A GPS aerial has to stand on top of an underwater vehicle's aluminium nose band and stay watertight at 150 m (1.5 MPa). The aerial has an M6 x 0.75 stud 7 mm long, a 24 mm round foot with its own face seal, and a lead that runs down through the stud; below it the band offers a flat 33 mm wide that reaches from 32.5 mm ahead of a 6 mm wire hole, the datum, to 23 mm behind it, and four M4 threads 24 mm ahead of the hole and 16 mm behind it, each 10 mm to either side. Behind the flat a 274 mm hull lies level with it and is free for another 40 mm, and 120 mounts are needed a year.

There are two leak paths, one under the aerial and one under the mount. The aerial's face seal closes the first on the flat top. For the second, a groove 2.7 mm wide and 1.55 mm deep in the underside holds a 9 x 2 O-ring round the wire hole, squeezed by 22%. Sea pressure pushes the plate down onto it.

The plate is milled from 6061-T6, the same metal as the band, and hard anodised. It is 9 mm thick, so the 7 mm stud finds full thread. It measures 64 x 44 mm, and its last 9 mm lie over the level hull.

The four M4 heads sink 4 mm into counterbores. The nearest counterbore edge lies 15 mm from the centre, clear of the aerial's 12 mm radius. The upper edges have a 3 mm chamfer.

The model, in CadQuery:

```python
"""Top plate."""

import cadquery as cq

TOP_L = 64
TOP_W = 44
TOP_T = 9
TOP_CORNER, TOP_CHAMFER = 4, 3
FACE_RING_R = 4.5
FACE_GROOVE_W = 2.7
FACE_GROOVE_DEPTH = 1.55
CLEAR = {2.5: 2.9, 3: 3.4, 4: 4.5, 5: 5.5, 6: 6.6, 8: 9, 10: 11, 12: 12.5}

TOP_SCREWS = [(x, y) for x in (-24, 16) for y in (-10, 10)]


def face_groove():
    """For a 9 x 2 O-ring round a wire hole, in a face that looks down."""
    return (
        cq.Workplane("XY")
        .circle(FACE_RING_R + FACE_GROOVE_W)
        .circle(FACE_RING_R)
        .extrude(FACE_GROOVE_DEPTH)
    )


result = (
    cq.Workplane("XY")
    .box(TOP_L, TOP_W, TOP_T, centered=(True, True, False))
    .edges("|Z")
    .fillet(TOP_CORNER)
    .faces(">Z")
    .edges()
    .chamfer(TOP_CHAMFER)
    .cut(face_groove())
    .faces(">Z")
    .workplane(origin=(0, 0, TOP_T))
    .hole(6)
    .pushPoints(TOP_SCREWS)
    .cboreHole(CLEAR[4], 7.5, 4)
)
```
